An electrical enclosure in a drinks kiosk has a two-part front. This is the upper part, which a fitter removes for service. Heights are from the enclosure's underside, widths from its centreline.

- The enclosure's front flanges end at ±300 mm. Their M4 threads are at ±292 mm, 278 and 430 mm up.
- The flat lower cover is 1.5 mm thick and ends 248 mm up. Water running down the front must not enter the joint.
- The enclosure ends 495 mm up, under an eave whose inner face is 11.5 mm ahead of the flanges.
- A bought flap for the circuit breaker snaps into a 40 × 48 mm opening, centred 205 mm to the right, seen from the front, and 430 mm up.
- The part leaves sideways through a doorway with about 430 mm of clear height.
- 150 a year, indoors, beside water tanks.

Water must cross the joint without finding an upward-facing edge. I therefore let this cover lap the lower one. The sheet runs flat to 254 mm, then a 16 mm lip leans out by 20° and ends 239 mm up. It overlaps the lower cover by 9 mm and drops water about 5 mm ahead of it.

The piece is 1.5 mm galvanised steel, laser-cut with one fold. It is 600 mm wide, which covers both flanges, and 256 mm high, which passes the doorway with ample room. The lip stands 7 mm ahead of the flanges, inside the eave's 11.5 mm.

Four 5.5 mm holes give the M4 screws play for the folded enclosure's tolerances. The breaker opening is cut in the same laser run, with 2 mm corners.

The model, in build123d:

```python
"""Box lid. The enclosure's underside is at z = 300, its centreline at y = 0 and the front of its flanges at x = -312; x points forward."""

import math
from functools import cache
from build123d import *

CLEAR = {3: 3.4, 4: 4.5, 5: 5.5, 6: 6.6}
SKIN_T = 1.5
PLATE = 2
TUBE = 40
POST_X = 418
BOX_HALF = 283
BOX_Z = (300, 795)
BOX_DEPTH = 84
BOX_FLANGE = 17
LID_SPLIT = 548
DRIP_EDGE = (16, 20)
BREAKER_WINDOW = (40, 48)
RAIL_Z = 730
DIN_DEVICES = {"Leakage breaker": (205, 36), "Heater contactor": (174, 18), "Terminal block": (131, 60), "IO module": (30, 110), "Lift driver": (-48, 35), "Hatch relay": (-82, 22.5), "Safety relay": (-110, 22.5),
               "Contactor": (-149, 45), "Second contactor": (-199, 45), "Inrush limiter": (-238, 22.5)}  # y, width
RAIL_Y = {name: y for name, (y, _) in DIN_DEVICES.items()}
ADD, SUB = Mode.ADD, Mode.SUBTRACT
STANDING = (Align.CENTER, Align.CENTER, Align.MIN)
MIDDLE = [(0, 0)]


def polar(r, angle):
    return r * math.cos(math.radians(angle)), r * math.sin(math.radians(angle))


def grid(xs, ys, about=(0, 0)):
    return [(about[0] + x, about[1] + y) for x in xs for y in ys]


def both(v):
    return -v, v


def chamfered(points):
    """A corner with a third number is broken by that much."""
    out = []
    for k, p in enumerate(points):
        here = Vector(*p[:2])
        near = [Vector(*points[(k + n) % len(points)][:2]) for n in (-1, 1)]
        out += [tuple(here + (q - here).normalized() * p[2])[:2] for q in near] if len(p) > 2 else [p]
    return out


def outline(points, plane=Plane.XZ, radii=None):
    """A closed sketch through the points; radii rounds the corners of those numbers."""
    with BuildSketch(plane) as sketch:
        Polygon(*chamfered(points), align=None)
        for k, radius in (radii or {}).items():
            fillet(sketch.vertices().sort_by_distance(points[k][:2])[0], radius)
    return sketch.sketch


def folded(points, t, plane=Plane.XY, radii=None):
    """The section of a folded sheet that lies to the left of the points; inside radii are t unless given."""
    ways = [(Vector(*b) - Vector(*a)).normalized() for a, b in zip(points, points[1:])]
    left = [Vector(-w.Y, w.X) for w in ways]
    mitres = [left[0], *((a + b) / (1 + a.dot(b)) for a, b in zip(left, left[1:])), left[-1]]
    other = [tuple(Vector(*p) + m * t)[:2] for p, m in zip(points, mitres)]
    corners = {}
    for k in range(1, len(points) - 1):
        r, turns_left = (radii or {}).get(k, t), ways[k - 1].cross(ways[k]).Z > 0
        corners[k], corners[-1 - k] = (r + t, r) if turns_left else (r, r + t)
    return outline([*points, *other[::-1]], plane, corners)


def rounded_box(w, h, r, plane=Plane.XY):
    with BuildSketch(plane) as sketch:
        RectangleRounded(w, h, r)
    return sketch.sketch


def rod(d, z0, z1, at=MIDDLE, mode=ADD):
    with Locations(*[(x, y, min(z0, z1)) for x, y in at]):
        Cylinder(d / 2, abs(z1 - z0), align=STANDING, mode=mode)


def bore(d, z0, z1, at=MIDDLE):
    rod(d, z0, z1, at, SUB)


def facing(origin, way, x=None):
    return Location(Plane(origin, x_dir=x, z_dir=way))


HALF_TUBE = TUBE / 2
X = Vector(1, 0, 0)
Y = Vector(0, 1, 0)
PANEL_X = -POST_X + HALF_TUBE
PANEL_FRAME = facing((PANEL_X + PLATE, 0, 0), X, Y)  # x across, y up, z forward from the enclosure's back
BOX_FRONT = PANEL_X + PLATE + BOX_DEPTH
BOX_SCREWS, LOWER_LID_SCREWS, UPPER_LID_SCREWS = (grid(both(BOX_HALF + 9), zs) for zs in ((BOX_Z[0] + 60, BOX_Z[1] - 25), (BOX_Z[0] + 100, LID_SPLIT - 25), (LID_SPLIT + 30, BOX_Z[1] - 65)))
WINDOW_FRAME = PANEL_FRAME * Pos(RAIL_Y["Leakage breaker"], RAIL_Z, BOX_DEPTH + SKIN_T)


@cache
def make_box_lid():
    front, knee, (down, out) = BOX_FRONT + SKIN_T, LID_SPLIT + 6, polar(*DRIP_EDGE)
    with BuildPart() as part:
        extrude(folded([(front + out, knee - down), (front, knee), (front, BOX_Z[1])], SKIN_T, Plane.XZ), BOX_HALF + BOX_FLANGE, both=True)
        with Locations(PANEL_FRAME):
            bore(CLEAR[5], BOX_DEPTH, BOX_DEPTH + SKIN_T, UPPER_LID_SCREWS)
        extrude(rounded_box(*BREAKER_WINDOW, 2, Plane(WINDOW_FRAME)), -SKIN_T, mode=SUB)
    return part.part


result = make_box_lid()
```
